This is the hinge of a robot welding gun's jaw: it stands still in 30 mm bores in two fixed cheeks, 10 mm thick with 90 mm between them, while two laminate bushes of 30 mm bore turn on it from 32 to 44.4 mm each side of the middle. Outside each fixed cheek come a washer 4 mm thick and an M20 × 1.5 nut 18 mm high, which hold the cheeks from spreading. At every weld the jaw loads it with 6.9 kN in all, and grit and spatter dust reach the bushes. One goes in each gun, 120 a year.

Soft bushes pick up grit, and grit wears a soft pin, so the journal has to be hard and smooth. I turn it from 42CrMo4, thread it soft, then harden the journal by induction and grind it between centres, which stay in both ends.

The journal is 29.98 mm over a length of 110 mm, out to the fixed cheeks' outer faces. It slides through both bores from one side. Bending is mild because each bush sits next to its support: 3,450 N × 11.8 mm = 41 N m, about 15 MPa at 30 mm diameter.

The ends step down to M20 × 1.5. A 4 mm relief beside each shoulder lets the thread run out there, so the nut and washer can seat fully. At 158 mm overall, the pin stands 2 mm out of each nut.

The part in FreeCAD (millimetres):

```python
"""Pivot pin."""

import FreeCAD as App
import Part
from FreeCAD import Vector
from math import radians, tan

SLIP = 0.02
CHEEK_T = 10
FIXED_Y = 45
FIXED_OUT = FIXED_Y + CHEEK_T
PIVOT_D, PIVOT_THREAD, PIVOT_END = 30, 20, 79


def section(*corners):
    """Half section of a turned piece through (diameter, z)."""
    points = [Vector(d / 2, 0, z) for d, z in corners]
    return Part.Face(Part.makePolygon(points + points[:1]))


end = [
    (0, PIVOT_END - 2 / tan(radians(30))),  # centres for grinding
    (4, PIVOT_END),
    (PIVOT_THREAD - 2 * 1.2, PIVOT_END),
    (PIVOT_THREAD, PIVOT_END - 1.2),
    (PIVOT_THREAD, FIXED_OUT + 4),  # ring groove against the shoulder
    (PIVOT_THREAD - 2.4, FIXED_OUT + 4),
    (PIVOT_THREAD - 2.4, FIXED_OUT),
    (PIVOT_D - SLIP - 2 * 1, FIXED_OUT),
    (PIVOT_D - SLIP, FIXED_OUT - 1),
]
profile = section(*end, *[(d, -z) for d, z in end[::-1]])

result = profile.revolve(Vector(0, 0, 0), Vector(0, 0, 1), 360)
Part.show(result)
```
